The upper half of our disinfection robot lifts off its chassis in one piece. Four posts carry it, locate it and let it be locked down. You have one post to design, 1,200 a year.

Below is a 3 mm steel plate with a 6.6 mm hole, open from underneath. Above comes a block 24 mm high with a 12 mm bore right through it, closed at the top by a plate. The block's foot must rest 20 mm above the steel plate. An M6 set screw with a 90 degree cone point and a 1.5 mm flat tip enters the block from the side, 10 mm above its foot, and should pull it down.

The upper half is lowered by hand, by feel. A post presses with about 100 N at rest. A knock on the mast can add 380 N, or pull upward with that. Disinfectant may drip here.

The post does three jobs at three diameters. An 18 mm body, 20 mm high, gives the shoulder on which the block rests. Above it an 11.8 mm dowel finds the 12 mm bore with 0.2 mm of play. It is 21 mm long, so it stops 3 mm short of the plate that closes the bore, and its last 5 mm taper to 6.8 mm to find the hole by feel.

A V groove with 45 degree flanks and an 8 mm root takes the set screw. Its middle lies 9.7 mm above the shoulder, 0.3 mm below the screw's axis, so the cone bears on the upper flank and draws the block down. A pull of 380 N gives under 8 MPa of tension in the root. The cone takes it on one side and pushes inward as hard, at most 5.9 mm off the axis and 3.4 mm above the root's lower end, so bending can add 380 x 9.3 / 50.3 = 70 MPa. Together that is well under the 190 MPa at which 303 may yield.

It is turned from 303 stainless bar, which cuts freely and needs no coating on its fits. The foot has an M6 thread 15 mm deep; its drilled hole ends more than 7 mm below the groove.

The model, in CadQuery:

```python
"""Slot post. Its top is the dowel that finds the block's bore, with a V groove for the set screw."""

import math
import cadquery as cq

SLOT_H = 44
PITCH = {3: 0.5, 4: 0.7, 5: 0.8, 6: 1.0}
LEAD_IN = 0.5
SLOT_POST_D = 18
SEAT_SIZE = (25, 42, 24)
SLOT_POST_L = SLOT_H - SEAT_SIZE[2]
DOWEL_D, DOWEL_L, DOWEL_TAPER, DOWEL_ROOT_D = 11.8, 21, (2.5, 5), 8
LOCK_Z = 10
LOCK_TIP = 1.5
LOCK_DRAW = 0.3


def tan(angle):
    return math.tan(math.radians(angle))


def revolved(*points):
    """The half section through these corners, turned about Z."""
    return cq.Workplane("XZ").polyline(points).close().revolve(360, (0, 0, 0), (0, 1, 0))


def blind_thread(d, depth):
    """A blind thread that opens at z = 0, with the tap drill's hole under it."""
    core, drilled = (d - PITCH[d]) / 2, depth + 3 * PITCH[d]
    return revolved((0, 0), (d / 2, 0), (d / 2, -depth), (core, -depth), (core, -drilled), (0, -drilled - core / tan(59)))


POST_THREAD = 15

r, dowel, root, top = SLOT_POST_D / 2, DOWEL_D / 2, DOWEL_ROOT_D / 2, SLOT_POST_L + DOWEL_L
groove, floor = SLOT_POST_L + LOCK_Z - LOCK_DRAW, LOCK_TIP / 2
rim = floor + dowel - root
post = revolved(
    (0, 0), (r - LEAD_IN, 0), (r, LEAD_IN),
    (r, SLOT_POST_L - LEAD_IN), (r - LEAD_IN, SLOT_POST_L), (dowel, SLOT_POST_L),
    (dowel, groove - rim), (root, groove - floor), (root, groove + floor), (dowel, groove + rim),
    (dowel, top - DOWEL_TAPER[1]), (dowel - DOWEL_TAPER[0], top), (0, top),
)
post = post.cut(blind_thread(6, POST_THREAD).rotate((0, 0, 0), (1, 0, 0), 180))

result = post
```
